Two fittings screw into our oil tank, and each needs a threaded seat: a sight glass in the side wall and a suction strainer with a shut-off cock in the floor. One design should serve both, so 120 a year.

Both fittings have an M42 × 2 thread 14 long and seal on a flat face under a 46 mm hexagon. The strainer's body, 38 across, has to pass through the thread. The tank wall is 8 mm mild steel with a round hole of 56.4. Take the wall's outer face as datum.

The oil is at no more than the tank's own head. The strainer and cock weigh 1.1 kg and carry a stiff suction hose. Nothing may stand up inside the tank floor, or dirt and old oil will stay behind.

The 8 mm wall is too thin for a thread 14 long, so the socket adds depth on the outside. It is turned from S235 tube, which welds to the tank without trouble and leaves little to bore out.

A 56 mm spigot drops into the wall's hole with 0.4 mm of play and centres the socket for welding. It is 8 mm long, so it ends flush with the inside and the floor drains freely. The wall round the thread is 7 mm there.

Outside, a collar of 76 mm, 14 mm high, overlaps the wall by about 10 mm all round. That gives the weld a shoulder away from the thread and spreads the hose's pull. Its end face is the seat for the fittings' seals. The M42 × 2 thread runs the full 22 mm, with a lead-in at both ends.

The model, in FreeCAD:

```python
"""Tank socket."""

import FreeCAD as App
import Part
from FreeCAD import Vector

LEAD_IN = 1
TANK_THICK = 8
SOCKET = (76, 14)
SOCKET_THREAD = 42
SOCKET_SPIGOT = 56


def turned(corners):
    """Half the section of a round piece through corners (diameter, z) or (diameter, z, chamfer)."""
    points = [Vector(c[0] / 2, 0, c[1]) for c in corners]
    outline = []
    for i, c in enumerate(corners):
        p = points[i]
        if len(c) > 2:
            for q in (points[i - 1], points[(i + 1) % len(points)]):
                outline.append(p + (q - p).normalize() * c[2])
        else:
            outline.append(p)
    return Part.Face(Part.makePolygon(outline + [outline[0]]))


outside, height = SOCKET
socket = turned([
    (SOCKET_THREAD, -TANK_THICK, LEAD_IN),
    (SOCKET_SPIGOT, -TANK_THICK, LEAD_IN),
    (SOCKET_SPIGOT, 0),
    (outside, 0),
    (outside, height, 3),
    (SOCKET_THREAD, height, LEAD_IN),
]).revolve(Vector(0, 0, 0), Vector(0, 0, 1), 360)

result = socket
Part.show(result)
```
